This is the threaded block of a nut for aluminium profile slots. It enters the slot on edge, rolls a quarter turn about its long axis and clamps against the lips. Datum: the thread's axis at the clamping plane; heights run towards the slot's floor.

- Slot: mouth 8.2 mm, lips 4.5 mm thick, 20 mm wide beneath them. Its floor is at 7.75 mm, 7 to 8 mm wide between 45 degree walls.
- Screw: M4 x 0.7, in a 6H thread, entering at the clamping plane, at least 4 mm engaged, pulling 3,750 N towards the lips.
- Ball: 4.76 mm, axis 9.4 mm along the slot. Its centre rests at 6.22 mm and sinks up to 1.7 mm. The block must keep it captive against 2.1 N.
- Spring under the ball: 4.6 mm outside, foot at 0.6 mm, up to 3.8 N.
- Room along the slot: 25 mm.
- Dry rooms, handled with bare hands.
- 500,000 a year.

Rolling in and clamping call for one constant section, so at 500,000 a year I crop the blank from drawn S235 profile wire. Drilling, tapping, tumbling and zinc plating follow.

The section is 13.6 mm wide, for 2.7 mm of reach under each lip, and 6.9 mm high, to pass the mouth on edge. Convex flanks narrow it to a 3 mm crest that clears the 45 degree walls. The 22 mm length stops it spinning in a 20 mm slot.

The thread runs right through, countersunk at both ends. Almost 5 mm of steel separates it from the ball bore. That bore is 4.9 mm across, giving the ball 0.07 mm of play a side, and its flat floor is 0.6 mm thick, level with the spring's foot.

The flanks fall below the ball's equator, so only the crest can retain it. Two 80 degree lips, staked after the spring and ball go in, close to 4.5 mm. Unleaded, ductile steel lets them flow.

The part in CadQuery (millimetres):

```python
"""Body. The nut; before staking, its bore is open for spring and ball.

X runs along the slot from the end face beside the ball, so the brief's datum,
the thread's axis at the clamping plane, is at X = 14.4, Z = 0.
"""

from math import cos, radians, sin, sqrt
import cadquery as cq

LENGTH = 22
WIDTH = 13.6
HEIGHT = 6.9
CREST_W = 3
CORNER_R = 0.5
FLANK_LEAN = 30
EDGE_BREAK = 0.1
THREAD_X = 14.4
THREAD_D = 4
COUNTERSINK_D = 4.2
BALL_X = 5
BALL_D = 4.76  # ISO 3290, 3/16 inch
BALL_PROUD = 1.7
BORE_D = 4.9
FLOOR = 0.6  # steel under the bore
STAKE_D = 5.5
STAKE_DEPTH = 0.35
LIP_ARC = 80  # degrees round the ball
LIP_H = 0.45  # depth to which the rim flows inward
LIP_RISE = 0.1  # over the crest
LIP_LAND = 0.12  # width of the lip's top
LIP_SEAT = 0.2  # height of the band that bears on the ball
OVER_BALL = HEIGHT + BALL_PROUD
BALL_Z = OVER_BALL - BALL_D / 2
LIP_Z = HEIGHT + LIP_RISE  # here the lips close to 4.5, which is 0.26 under the ball's diameter


def on_ball(z):
    """Radius and height of the resting ball's surface at z."""
    return (sqrt((BALL_D / 2) ** 2 - (z - BALL_Z) ** 2), z)


def body_section():
    """Clamping face, two round corners, two convex flanks and the flat crest."""
    lean = radians(FLANK_LEAN)
    corner_end = (
        WIDTH / 2 - CORNER_R + CORNER_R * cos(lean),
        CORNER_R + CORNER_R * sin(lean),
    )
    return (
        cq.Workplane("YZ")
        .moveTo(0, 0)
        .lineTo(WIDTH / 2 - CORNER_R, 0)
        .tangentArcPoint(corner_end, relative=False)
        .tangentArcPoint((CREST_W / 2, HEIGHT), relative=False)
        .lineTo(0, HEIGHT)
        .mirrorY()
    )


staked = True

body = body_section().extrude(LENGTH).clean()
body = body.faces("<X or >X").edges().chamfer(EDGE_BREAK)

# tapped hole, countersunk at both mouths
body = (
    body.faces(">Z")
    .workplane(origin=(THREAD_X, 0, HEIGHT))
    .cskHole(THREAD_D, COUNTERSINK_D, 90)
    .faces("<Z")
    .workplane(origin=(THREAD_X, 0, 0))
    .cskHole(THREAD_D, COUNTERSINK_D, 90)
)

# blind bore with a flat floor
body = (
    body.faces(">Z")
    .workplane(origin=(BALL_X, 0, HEIGHT))
    .hole(BORE_D, HEIGHT - FLOOR)
)

if staked:
    ring = [(STAKE_D / 2, HEIGHT - STAKE_DEPTH), (STAKE_D / 2, LIP_Z)]

    # a lip ahead of the ball and one behind, each with a spherical seat
    lip = (
        cq.Workplane("XZ", origin=(BALL_X, 0, 0))
        .moveTo(*on_ball(LIP_Z))
        .threePointArc(on_ball(LIP_Z - LIP_SEAT / 2), on_ball(LIP_Z - LIP_SEAT))
        .lineTo(BORE_D / 2, HEIGHT - LIP_H)
        .lineTo(*ring[0])
        .lineTo(*ring[1])
        .close()
        .revolve(LIP_ARC, (0, 0, 0), (0, 1, 0))
    )
    for start in (-LIP_ARC / 2, 180 - LIP_ARC / 2):
        body = body.union(lip.rotate((BALL_X, 0, 0), (BALL_X, 0, 1), start))

    # the ring's mark behind the lips runs out where the flanks fall away
    mark = (
        cq.Workplane("YZ", origin=(BALL_X, 0, 0))
        .polyline([*ring, (on_ball(LIP_Z)[0] + LIP_LAND, LIP_Z)])
        .close()
        .revolve(360, (0, 0, 0), (0, 1, 0))
    )
    body = body.cut(mark)

result = body
```
